A thumb rocks this lever 25 degrees either way to run a toy's motor forward or back. Its axis is the datum. Two cradles of 3.2 mm bore and 1.8 mm width are centred 7.7 mm to either end, and the lever rises through a window 13.5 mm long and 10.3 mm wide, whose outer face is 6.95 mm above the axis and whose edges must stop it. Below, two sprung contact leaves lie on opposite halves of the axis; each passes 1.7 mm under it at 5.5 mm to one side (seen from the thumb, the far side for the left leaf and the near side for the right one), and makes full contact when pressed about 2.2 mm there. The leaves also bring the lever back to the middle, so friction mustn't hold it over. Thumbs normally push with a newton or two, at worst with 30 N. 60,000 a year, used indoors.

The lever is one ABS moulding, drawn along its axis. Trunnions, stem, paddle and thumb grooves all run that way, so the mould parts in the middle and needs no slides.

Two round toes, one on each half, lie over the leaves 5.5 mm from the axis with 0.1 mm of free play. At 25 degrees a toe sinks 2.3 mm, which presses its leaf 2.2 mm. At 25 degrees a toe touches its leaf 3.8 mm below the axis and 4.8 mm to one side. Friction of 0.3, usual for ABS on metal, takes 0.3 x 3.8 = 1.1 mm off the 4.8 mm arm on which the leaf pushes back, so it can't hold the stick over.

The stem is 3.5 mm thick and meets the window's edge at 25 degrees, 8.5 mm from the axis. A 30 N push at the paddle's end, 18 mm out, bends it there: 30 x 9.5 / 26.5 mm³ = 11 MPa. The paddle thickens to 6.8 mm for the thumb and is cored from both ends. It is 13 mm long, 0.25 mm clear of the window at each end. The 3 mm trunnions have 0.2 mm of play.

CAD program (CadQuery, mm):

```python
"""Lever."""

import cadquery as cq
from math import cos, radians, sin, tan

SIDES = (-1, 1)  # the lever's two sides
RIB_DRAFT = 0.6
LEVER_Z = 16
LEVER_HALF = 6.5
TRUNNION_D = 3
LEVER_STEM = 3.5
ROCKER_HALF = 4.5
CRADLE_RIB = 1.8
TOE_Y, TOE_R, TOE_LENGTH, TOE_LASH = 5.5, 1, 5, 0.1
BOARD_TOP = 8.5
LEG_LENGTH = 2.6
LEAF_T = 0.4
LEAF_R = 1
LEAF_LEG_Y = -21
LEAF_RUN = [(LEG_LENGTH + 0.6, -120), (2.56, 44), (26, -32), (11, 45), (1.2, 0)]  # leg, arch, blade, tail and lip, and the bend after each


def boss(d, z0, z1, draft=RIB_DRAFT):
    """A round boss or pocket: d across at z0, narrowing toward z1."""
    height = abs(z1 - z0)
    return cq.Solid.makeCone(d / 2, d / 2 - height * tan(radians(draft)), height, cq.Vector(0, 0, z0), cq.Vector(0, 0, z1 - z0))


def polar(r, angle):
    return r * cos(angle), r * sin(angle)


def both_ways(half):
    """A profile that goes on as its own mirror image in the second coordinate."""
    return half + [(u, -v) for u, v in half[::-1] if v]


def run_end(start, heading, run, t, r):
    """Where the middle line of a bent strip ends, and its heading there; run lists its straights and the bend after each (+ to the left)."""
    at = cq.Vector(*start)
    for length, angle in run:
        chord = 2 * (r + t / 2) * sin(radians(abs(angle) / 2))
        at = at + cq.Vector(*polar(length, radians(heading))) + cq.Vector(*polar(chord, radians(heading + angle / 2)))
        heading += angle
    return at, heading


LEAF_START = (LEAF_LEG_Y, -LEG_LENGTH)


def on_leaf(straight, y, r=0):
    """The height over the board of the middle of a round of radius r that touches this straight of the leaf at y."""
    start, heading = run_end(LEAF_START, 90, LEAF_RUN[:straight], LEAF_T, LEAF_R)
    return start.y + (y - start.x) * tan(radians(heading)) + (LEAF_T / 2 + r) / cos(radians(heading))


TOE_DROP = LEVER_Z - BOARD_TOP - on_leaf(2, TOE_Y, TOE_R + TOE_LASH)
PADDLE = (10, 18, 3.4)

# z is its axis, to the left as the thumb sees it; x points up toward the thumb, y to the far side
root, end, half = PADDLE

# the paddle's and the rocker's slanted flanks run on to a point inside the stem
paddle_tip = root - 0.8 - LEVER_STEM / 2 * 2 / (half - LEVER_STEM / 2)
paddle_points = both_ways([(end, half), (root + 1.2, half), (paddle_tip, 0)])
paddle_outline = cq.Sketch().polygon(paddle_points + paddle_points[:1]).vertices(">X").fillet(1.6)
paddle = cq.Workplane("XY").placeSketch(paddle_outline).extrude(LEVER_HALF, taper=RIB_DRAFT)

stem = cq.Workplane("XY").rect(root + 1.2, LEVER_STEM, centered=(False, True)).extrude(LEVER_HALF, taper=RIB_DRAFT)

rocker = (
    cq.Workplane("XY")
    .polyline(both_ways([(1.68, 0), (1.2, ROCKER_HALF - 1.5), (0.6, ROCKER_HALF), (-1.3, ROCKER_HALF), (-1.6, 0)]))
    .close()
    .extrude(LEVER_HALF, taper=RIB_DRAFT)
)

# each toe lies over the free end of one leaf, far enough to the side that friction can't hold the lever over
toe = (
    cq.Workplane("XY")
    .center(-TOE_DROP, TOE_Y - 2)
    .slot2D(4 + 2 * (TOE_R + 0.01), 2 * (TOE_R + 0.01), 90)
    .extrude(TOE_LENGTH, taper=RIB_DRAFT)
)

trunnion = (
    cq.Workplane("XY", origin=(0, 0, LEVER_HALF - 0.5))
    .circle(TRUNNION_D / 2)
    .extrude(0.5 + 0.3 + CRADLE_RIB)
)

lever_end = paddle.union(stem).union(rocker).union(toe).union(trunnion)

# grip notches, widening as the flanks draw in
notch = boss(1.2, 0, LEVER_HALF, draft=-RIB_DRAFT)
for x, y in [(x, way * (half + 0.25)) for x in (12.6, 14.8) for way in SIDES] + [(end + 0.25, 0)]:
    lever_end = lever_end.cut(cq.Workplane(obj=notch.translate(cq.Vector(x, y, 0))))

pocket = boss(3.4, LEVER_HALF, 0.8).translate(cq.Vector((root + end) / 2 + 0.2, 0, 0))
lever_end = lever_end.cut(cq.Workplane(obj=pocket))

# the other end is the same, turned half round about x
lever = lever_end.union(lever_end.rotate((0, 0, 0), (1, 0, 0), 180))

result = lever
```
